An infrared emitter and its receiver look out through the dark face of a white cat toy. The echo from a wall is faint, and the white shell carries light sideways, so no light may pass from one to the other inside. That is your part's only job.

Datum: the board's front face, on its midline, at the height of the two components. They are at ±4.2 mm, in 1206 cases. The board is 1 mm thick and 17.6 mm wide, and has two 1.5 mm holes at ±5.5 mm, 4.6 mm lower.

The face cover slopes down in front. Above each component its underside, or its seat, is about 4 mm up at the board and 2 mm up at 3.3 mm out; at 7 mm out it is 0.7 mm up, and lower still outboard. Don't touch it. 200,000 a year.

Light that enters the white shell goes round any simple dividing wall, so each component gets a hood of its own, in black ABS.

The bores are 4.8 × 2.3 mm at the board, enough for a 1206 case with its pads, and the walls are 1.1 mm. The space above shrinks on the way, so the ceiling drops by 0.65 mm and the roof thins to 0.5 mm, which takes it 0.4 mm under the cover's seat. Beyond the seat each hood is cut off along the cover, about 0.5 mm under it: the roof ends about 6.5 mm out, and the floor a little over 8 mm. There the cover itself is the window.

The whole rim follows the cover, because the cover throws light back: floors only 7 mm long, with cheeks that slope down to them, stop up to 2 mm short of it, and that light gets out of one hood and into the other. The roof passes the seat, because the seat is part of the white shell: where it shows inside a hood, light enters and goes round, unless 200,000 shells a year are painted black there. The price is a narrower view. A roof that ends 3.3 mm out lets each component see 12° upward, this one 4°, so 12° in all are left of 19°, and about 0.6 of the echo. The infrared board's designer is asked for 1.7 times the amplification.

Half a millimetre is still a gap, and some light gets through it, so the part doesn't do its whole job. A strip of soft black foam on the rims, 1 mm thick, would shut it: the cover squeezes it to half. The foam touches the cover, which the brief forbids, but hoods that stand clear of the cover always leave a gap for light. So the lead engineer must decide whether soft foam may touch it. The hoods are drawn to take the strip; without it, the miss stands.

A 1 mm plate joins the hoods below. Two pegs of 1.3 mm enter the board's holes and set the position, and glue holds it. Bores, pegs and plate all draw straight off the board's plane, so a plain two-part injection mould does it.

CAD program (CadQuery, mm):

```python
"""Baffle. On the infrared board's face: a black hood round the emitter and another round the receiver, to keep light from passing between them. Their rims follow the face cover about 0.5 mm under it. Some light still passes there, unless soft foam may touch the cover and close the gap.

x runs across the board, y up and z forward from its front face. The brief's datum is at x = 0, y = 28.8, z = 0."""

import math
import cadquery as cq

DRAFT = 0.6
GAP = 0.1  # between mouldings that sit in each other
BOARD_T = 1
OPTIC_Y = 4.2
OPTIC_Z = 28.8
BAFFLE_PEG = (5.5, 24.2)
BAFFLE_PEG_D = 1.5
BAFFLE_W, HOOD_BORE, HOOD_WALL, HOOD_ROUND = 14, (4.8, 2.3), 1.1, 0.3  # a hood's bore clears the pads of a 1206 case
HOOD_ROWS = [(0, 0, 0), (4.7, 0.7, 0.6), (8.4, 0.78, 0.6)]  # distance from the board; how much lower the bore is there, and how much thinner its roof, to pass under the cover's seat
RIM = [(3.2, 3.2), (0.33, 7), (-1.06, 8.5), (-2.7, 10)]  # a line 0.5 under the face cover, on the midline: height over the datum, distance from the board
RIM_BACK = [(0, 0), (4.2, 0.33), (6.6, 1.1), (7.8, 1.8)]  # x, and how far the line has moved back there
SLOPE = math.tan(math.radians(DRAFT))


def hood_form(grow):
    """The bores of the baffle's hoods, larger by grow all round. Their roofs fall away under the face cover's seat."""
    wide, high = HOOD_BORE
    floor = OPTIC_Z - high / 2
    sections = []
    for z, drop, thinner in HOOD_ROWS:
        drop += thinner if grow else 0
        section = (
            cq.Sketch()
            .rect(wide + 2 * (grow - z * SLOPE), high - drop + 2 * grow)
            .vertices()
            .fillet(HOOD_ROUND + grow)
        )
        sections.append(section.moved(cq.Location(cq.Vector(OPTIC_Y, floor + z * SLOPE + (high - drop) / 2, z))))
    return cq.Workplane("XY").placeSketch(*sections).loft(ruled=True).mirror("YZ", union=True)


def cover_room():
    """The face cover and the gap under it, where the hoods end."""
    corners = RIM + [(RIM[-1][0], 12), (RIM[0][0], 12)]
    stations = [(-x, back) for x, back in RIM_BACK[:0:-1]] + RIM_BACK
    wires = [
        cq.Wire.makePolygon([cq.Vector(x, OPTIC_Z + h, z - back) for h, z in corners], close=True)
        for x, back in stations
    ]
    return cq.Workplane(obj=cq.Solid.makeLoft(wires, True))


pegs = (
    cq.Workplane("XZ", origin=(BAFFLE_PEG[0], BAFFLE_PEG[1], 0))
    .polyline([
        (0, 0),
        (BAFFLE_PEG_D / 2 - GAP, 0),
        (BAFFLE_PEG_D / 2 - GAP - 0.01, -BOARD_T),
        (BAFFLE_PEG_D / 2 - 0.25, -BOARD_T - 0.4),
        (0, -BOARD_T - 0.4),
    ])
    .close()
    .revolve(360, (0, 0, 0), (0, 1, 0))
    .mirror("YZ", union=True)
)

baffle = (
    cq.Workplane("XY", origin=(0, BAFFLE_PEG[1] - 1.5, 0))
    .box(BAFFLE_W, OPTIC_Z - BAFFLE_PEG[1] + 1.5, 1, centered=(True, False, False))
    .union(hood_form(HOOD_WALL))
    .cut(hood_form(0))
    .cut(cover_room())
    .union(pegs)
)

result = baffle
```
